Design the wheel that takes the motor's drive in a miniature servo. Its datum is its lower face.

- Driven by a 7-tooth pinion: module 0.3, shift +0.55, tip 2.93 mm, root 1.68 mm, at 6.9 mm centres, 20° pressure angle. The motor's location may bring it up to 0.07 mm too close; the mesh must still run free. Play here hardly matters, as it reaches the output divided by 40.
- It is fixed on a steel pinion with 11 teeth, module 0.3, shift +0.7. Their lower 1.2 mm is turned to 3.7 mm diameter and enters from above.
- Room: the deck lies 0.15 mm below. Near the rim a fixed hood begins at 0.95 mm; near the hub another wheel begins at 1.5 mm.
- Torque 33 mN m, speed about 4,200 rpm, greased.

Centres of 6.9 mm give 39 teeth, and the pinion's shift asks for -0.55 here. The tip circle comes to 11.97 mm. The tooth force is only 33 / 5.85 = 5.6 N, so a 0.7 mm face in brass carries it and stays 0.25 mm below the hood.

The motor may stand too close, so I take 0.05 mm off the tooth thickness. Tip-to-root clearance is 0.075 mm at the tighter side, just enough for the 0.07 mm error.

The pinion's own teeth key the wheel. The hole is broached to their form, 0.04 mm smaller over the tips for a press fit, and countersunk on top where the pinion enters. A 5.8 mm hub raises the seat to 1.2 mm, the full length of the turned-down teeth. Hobbing on that hole keeps the teeth true to it.

The model, in CadQuery:

```python
"""First wheel."""

import math
import cadquery as cq

MESH_1 = (0.3, 7, 39, 0.55)
MESH_2 = (0.3, 11, 36, 0.7)
TOPPING = 0.1  # pinions are shifted out and topped, wheels are shifted in
PRESSURE_ANGLE, BACKLASH = 20, 0.01  # the 0.01 is off the steel pinion's teeth, and so off the hole that copies them
FIRST_BACKLASH = 0.05  # off the first wheel's teeth: the motor's mesh must run free, and its lash reaches the output divided by 40


def pinion(mesh):
    return mesh[0], mesh[1], mesh[3]


def wheel(mesh):
    return mesh[0], mesh[2], -mesh[3]


def tip_d(gear):
    module, count, shift = gear
    return module * (count + 2 + 2 * shift) - (TOPPING if shift > 0 else 0)


def root_d(gear):
    module, count, shift = gear
    return module * (count - 2.5 + 2 * shift)


END_PLAY = 0.1
BRASS_GRIP = 0.04
SINK_ANGLE = 120
FIRST_FACE = 0.7
FIRST_HUB_D = 5.8
FIRST_SEAT_L = 1.2
FIRST_SEAT_D = 3.7


def polar(r, angle):
    return r * math.cos(math.radians(angle)), r * math.sin(math.radians(angle))


def teeth(gear, top=None, backlash=BACKLASH):
    """Involute outline with a tooth on +X; top: the diameter that its tips are turned to."""
    module, count, shift = gear
    alpha = math.radians(PRESSURE_ANGLE)
    pitch = module * count / 2
    base, root, tip = pitch * math.cos(alpha), root_d(gear) / 2, (top or tip_d(gear)) / 2
    thick = module * (math.pi / 2 + 2 * shift * math.tan(alpha)) - backlash

    def half(r):
        roll = math.acos(base / max(r, base))
        return math.degrees(thick / 2 / pitch + math.tan(alpha) - alpha - math.tan(roll) + roll)

    radii = [root + (tip - root) * k / 4 for k in range(5)]
    step = 360 / count
    outline = cq.Workplane("XY").moveTo(*polar(root, -half(root)))
    for k in range(count):
        mid = k * step
        rise = [polar(r, mid - half(r)) for r in radii]
        fall = [polar(r, mid + half(r)) for r in radii[::-1]]
        outline = (
            outline.spline(rise[1:], includeCurrent=True)
            .threePointArc(polar(tip, mid), fall[0])
            .spline(fall[1:], includeCurrent=True)
            .threePointArc(polar(root, mid + step / 2), polar(root, mid + step - half(root)))
        )
    return outline.close()


def countersink(d, z, way, angle=90):
    """The cone that a spot drill leaves, d across at height z."""
    depth = d / 2 / math.tan(math.radians(angle / 2))
    return cq.Workplane(obj=cq.Solid.makeCone(d / 2, 0, depth, cq.Vector(0, 0, z), cq.Vector(0, 0, way)))


def wheel_seat(gear, seat_d, grip):
    """The broached hole that is pressed onto a pinion's turned-down teeth."""
    return teeth(gear, top=seat_d - grip)


hub = cq.Workplane("XY").circle(FIRST_HUB_D / 2).extrude(FIRST_SEAT_L)

result = (
    teeth(wheel(MESH_1), backlash=FIRST_BACKLASH)
    .extrude(FIRST_FACE)
    .union(hub)
    .cut(wheel_seat(pinion(MESH_2), FIRST_SEAT_D, BRASS_GRIP).extrude(FIRST_SEAT_L))
    .cut(countersink(FIRST_SEAT_D + END_PLAY, FIRST_SEAT_L, -1, SINK_ANGLE))
)
```
